An emergency stop button has to face outward at the right hip of a worn leg exoskeleton, where the wearer's hand or elbow and a helper can hit it. Mount it behind an aluminium bracket whose rear face is 22 mm behind the hip axis. That face reaches 231 mm out from the body's middle plane, and spans 64 to 149 mm above the axis. Its middle is a pocket, closed in front, inside a rim 9 mm wide at the sides, 6 mm at the foot and 4 mm at the top. The rim has M4 threads 10 mm deep, 226.5 mm out, 70 and 143 mm up. The button needs a 22 mm hole, 40 mm of depth behind it and room for a 27 mm nut. Its 6.5 mm cable comes from below through an M12 gland. The trunk's side slopes from 170 mm out at the bracket's foot to 145 mm at its top, and a second shell up to 4 mm thick laps over it from behind. We need five a year, easy to spot.

Five boxes a year with a sloping side are a job for printed nylon, here PA12 in yellow. The bracket itself closes the open front, so there is no lid.

The box is 42 mm deep with 2.5 mm walls, which leaves 39.5 mm inside; the button's nut measures 31 mm over its corners. The 22.4 mm hole is in the outward face, halfway into that depth and 121 mm above the hip axis. Behind the button there are still about 27 mm for its wires.

The inner wall follows the trunk's slope 8 mm away from it, so about 4 mm remain over the lapping shell. The gland's 12.4 mm hole is in the floor, where the cable hangs straight down.

Two columns run the full depth along the outer wall. Long M4 screws pass through them into the bracket and press on solid nylon, not on a thin wall.

The model, in CadQuery:

```python
"""Stop box. Open toward the bracket (SIDE_BLOCK in the names), which shuts it.
The origin is on the floor, below the hip axis, in the body's middle plane; the wearer's right is -x, his back +y, and z runs up."""

import cadquery as cq

HIP_Z, UNIT_X = 1050, 265  # hip axis above the floor; the hip drive's plate from the body's middle plane
CLEAR = {2.5: 2.7, 3: 3.4, 4: 4.5, 5: 5.5, 6: 6.6}  # clearance holes
COVER_R = 51
FINGER_R = COVER_R + 13  # the bracket's foot above the hip axis, 13 mm clear of the hip drive's round cover
OUTPUT_Z = -26
ARM_T = 8
ARM_Z = OUTPUT_Z - ARM_T
ARM_FACE = UNIT_X + ARM_Z
PELVIS = (182, 1075)
CHEST = (134, 1235)
WAIST_SLOPE = (PELVIS[0] - CHEST[0]) / (CHEST[1] - PELVIS[1])
SIDE_BLOCK_Z = (HIP_Z + FINGER_R, 1199)
SIDE_BLOCK_HALF = 22
BOX_DEPTH, BOX_WALL, BOX_INSET, BOX_SCREWS, BOX_GLAND_X = 42, 2.5, 8, [(226.5, z) for z in (1120, 1193)], 197
BOX_Y, STOP_BUTTON_Z = SIDE_BLOCK_HALF + (BOX_DEPTH - BOX_WALL) / 2, 1171


def flank(z):
    """x of the side shell's outside, between pelvis and chest."""
    return PELVIS[0] - (z - PELVIS[1]) * WAIST_SLOPE


low, high = SIDE_BLOCK_Z
open_side = cq.Workplane("XZ", origin=(0, SIDE_BLOCK_HALF, 0))
screws = open_side.pushPoints([(-x, z) for x, z in BOX_SCREWS])

box = (
    open_side
    .polyline([(-ARM_FACE, low), (-ARM_FACE, high), (-flank(high) - BOX_INSET, high), (-flank(low) - BOX_INSET, low)])
    .close()
    .extrude(-BOX_DEPTH)
    .edges("|Y")
    .fillet(4)
    .faces("<Y")
    .shell(-BOX_WALL)
)
box = box.union(screws.circle(4.2).extrude(-BOX_DEPTH))
box = box.cut(screws.circle(CLEAR[4] / 2).extrude(-BOX_DEPTH))
box = box.cut(cq.Workplane("YZ", origin=(-ARM_FACE, BOX_Y, STOP_BUTTON_Z)).circle(22.4 / 2).extrude(BOX_WALL))
box = box.cut(cq.Workplane("XY", origin=(-BOX_GLAND_X, BOX_Y, SIDE_BLOCK_Z[0])).circle(12.4 / 2).extrude(BOX_WALL))

result = box
```
